Two pins, one each side, carry the robot's swinging suction pipe. Each must be fitted and removed from outside with a spanner, since there is no reach behind the support.

Take the support's outer face as datum. The support has a 20 mm bore 8 mm deep, and beyond it an M16 thread 21 mm long. The lever that turns on the pin has a composite bush with a 20 mm bore. Lever and bush together span 0.5 to 22 mm outward and need 0.5 mm of play before anything that retains them.

Worst load is 10 kN across the pin, about 12 mm out from the face. The pipe swings slowly through 55° in silty water, with no grease. Allow for 80 a year.

The bush needs a smooth journal that never rusts, so the pin is 316 stainless, turned to 20 f7.

The journal is 38.5 mm long: 16 in the support's bore and 22.5 outside. Its shoulder seats on the floor of the bore, so the M16 thread can be tightened to 50 N m while the lever keeps its 0.5 mm of play under the head. The bore also takes the side load, which keeps shear off the thread.

At the support's face 10 kN x 12 mm is 120 N m. On a 20 mm round that gives 153 MPa, under the 205 or so at which annealed 316 yields. The bush sees 10,000 / (20 x 21.5) = 23 MPa.

The pin needs a deeper hold than the support's 8 mm of bore. To bear that moment alone, 8 mm would be pressed at its mouth with 10,000 / (20 x 8) x (1 + 6 x 16 / 8) = 813 MPa, where a pin joint in this steel may bear 1.5 x 205 = 308. So much of the moment would reach the 13 mm relief behind the shoulder, where all 120 N m would give 556 MPa, and the pin could bend there and work loose. The support's designer is therefore asked to take the bore 16 mm deep, which leaves 13 mm of thread, and the pin is drawn to suit. The mouth then sees 10,000 / (20 x 16) x (1 + 6 x 20 / 16) = 266 MPa, so the bore can bear the moment alone. The pin must not be made before the support's bore is changed: in 8 mm of bore its head would stand 8 mm too far out, and the lever would have 8.5 mm of play.

The pin's threaded end is 12 mm long with its relief, and 6.5 mm of it is full thread. At 50 N m it pulls with about 50 / (0.2 x 0.016) = 15,600 N. That shears the thread at 15,600 / (3.14 x 13.8 x 6.5 x 0.75) = 74 MPa, under the 0.58 x 205 = 119 at which it yields.

The head is 30 across and 6 thick, with two flats milled 24 apart for an open spanner. A relief behind the thread lets the shoulder seat fully.

The model, in CadQuery:

```python
"""Pivot pin.

z = 0 is its shoulder, on the floor of the support's bore, and z points outward; the support's outer face lies at z = 16.
Web and boss are the support, and the crank is the lever.
"""

import cadquery as cq

WEB_X = 92
WEB_T = 8
PIVOT_BOSS = (32, 21)  # diameter, length inside the web
PIVOT_BORE = 16  # depth from the support's outer face; 8 would be overpressed at its mouth
SIDE_PLAY = 0.5  # each side of a crank, for welding and paint
PIN_D, PIN_FLATS = 20, 24
PIVOT_BUSH = (23, 21.5, 30, 1.5)  # outside, length, flange, wall
CRANK_HUB_T = 20
SIDES = (-1, 1)  # of the head, for its two flats
CRANK_X = WEB_X + WEB_T + SIDE_PLAY + PIVOT_BUSH[3] + CRANK_HUB_T  # its outer face
PIN_L = CRANK_X + SIDE_PLAY - (WEB_X + WEB_T - PIVOT_BORE)

journal, thread = PIN_D / 2 - 0.015, PIVOT_BOSS[1] + WEB_T - PIVOT_BORE - 1  # 20 f7
pin = (
    cq.Workplane("XZ")
    .polyline([(0, -thread), (6.5, -thread), (8, 1.5 - thread), (8, -4), (6.5, -4), (6.5, 0), (journal - 0.5, 0), (journal, 1), (journal, PIN_L), (15, PIN_L), (15, PIN_L + 5), (14, PIN_L + 6), (0, PIN_L + 6)])  # M16
    .close()
    .revolve(360, (0, 0), (0, 1))
)
flats = (
    cq.Workplane("XY", origin=(0, 0, PIN_L + 2))
    .pushPoints([(0, side * (PIN_FLATS / 2 + 5)) for side in SIDES])
    .box(40, 10, 4, centered=(True, True, False))
)

result = pin.cut(flats)
```
